Either end of an air cylinder for 10 bar needs a head that closes the barrel, holds the rod's gland and lets the air in. Taking the barrel's end face as datum, the barrel (127 mm bore, 133.4 mm outside) butts there, the piston stops 6.5 mm inside it, a 70 mm nut runs 9 mm past the piston's stop, and the outer face may be up to 50 mm away, with an 85.94 mm gland collar, 14 mm thick and carrying its own O-ring, lying flush in it and held in by a 15.9 mm plate with a 79.4 mm hole. Four 12.7 mm tie rods pass on a 104.1 mm square, an 11.9 mm guide pin 48 mm below the axis ends 13.8 mm beyond the piston's stop, the air line is 1/2 NPT from above, and 120 a year are needed for units baked at 120 °C.

One shape can serve both ends, so I mill a 139.7 mm square block, 44.5 mm thick, from 6061-T6 plate. The gland's seat and the barrel's spigot lie on opposite faces and must be cut true to each other.

A 126.9 mm spigot, 6.5 mm long, centres the barrel and is also the piston's stop. Its groove leaves 2 mm for a 2.5 mm O-ring, a 20% squeeze. A 76 mm chamber runs through and clears the 70 mm nut by 3 mm a side. At the outer face it opens to 86 mm, 14 mm deep, for the gland's collar. The collar's O-ring measures 87 mm outside, so the seat has a 1 mm chamfer, which opens to 88 mm and leads the ring in. A 0.5 mm chamfer would open only to 87 mm, and its edge could nick the ring.

The port sits 27 mm from the outer face, which leaves about 7 mm of metal between its bore and the barrel's end. A 10 mm airway leads from it into the chamber, so air reaches the piston even when it rests on the spigot. The tie rods have 13.1 mm holes, and the guide pin a 12 mm blind hole 14 mm deep.

CAD program (CadQuery, mm):

```python
"""Cylinder block. Either end of the cylinder: gland seat on z = 0, spigot for the barrel on top, air port on +Y."""

import cadquery as cq

EDGE = 0.5
LEAD_IN = 1  # chamfer where the gland's O-ring goes in
GROOVE_W = 3.3
GROOVE_DEPTH = 2
SQUARE = 139.7
BLOCK_T = 44.5
BORE, SPIGOT_D, SPIGOT_H, SPIGOT_LAND, CHAMBER_D = 127, 126.9, 6.5, 1.2, 76
TIE_CLEAR = 13.1
TIE_PITCH = 104.1
PORT_D = 21.3
PORT_Z = 27
PORT_DEPTH = 13
PORT_TAPER = 16
AIRWAY_D = 10
PORT_END_D = PORT_D - PORT_DEPTH / PORT_TAPER
GLAND_SEAT = 86
GLAND_H = 14
GUIDE_HOLE = 12
GUIDE_AT = (0, -48)
GUIDE_SUNK = 14

# Square block with the spigot on top
block = (
    cq.Workplane("XY")
    .box(SQUARE, SQUARE, BLOCK_T, centered=(True, True, False))
    .edges("#Z")
    .chamfer(EDGE)
    .faces(">Z")
    .workplane()
    .circle(SPIGOT_D / 2)
    .extrude(SPIGOT_H)
    .faces(">Z")
    .edges()
    .chamfer(EDGE)
)

# Seal groove around the spigot
groove = (
    cq.Workplane("XY", origin=(0, 0, BLOCK_T + SPIGOT_LAND))
    .circle(BORE / 2)
    .circle(BORE / 2 - GROOVE_DEPTH)
    .extrude(GROOVE_W)
)
block = block.cut(groove)

# Chamber and gland seat
block = block.faces(">Z").workplane().hole(CHAMBER_D)
block = block.faces("<Z").workplane().hole(GLAND_SEAT, GLAND_H)
block = block.faces("<Z").edges("%CIRCLE").chamfer(LEAD_IN)

# Tie rod holes and guide hole
block = block.faces("<Z").workplane().rarray(TIE_PITCH, TIE_PITCH, 2, 2).hole(TIE_CLEAR)
block = block.faces(">Z").workplane().pushPoints([GUIDE_AT]).hole(GUIDE_HOLE, GUIDE_SUNK)

# Air port, with its airway into the chamber
result = (
    block.copyWorkplane(cq.Workplane("ZX", origin=(0, SQUARE / 2, PORT_Z)))
    .pushPoints([(0, 0)])
    .cboreHole(AIRWAY_D, PORT_END_D, PORT_DEPTH, SQUARE / 2)
)
```
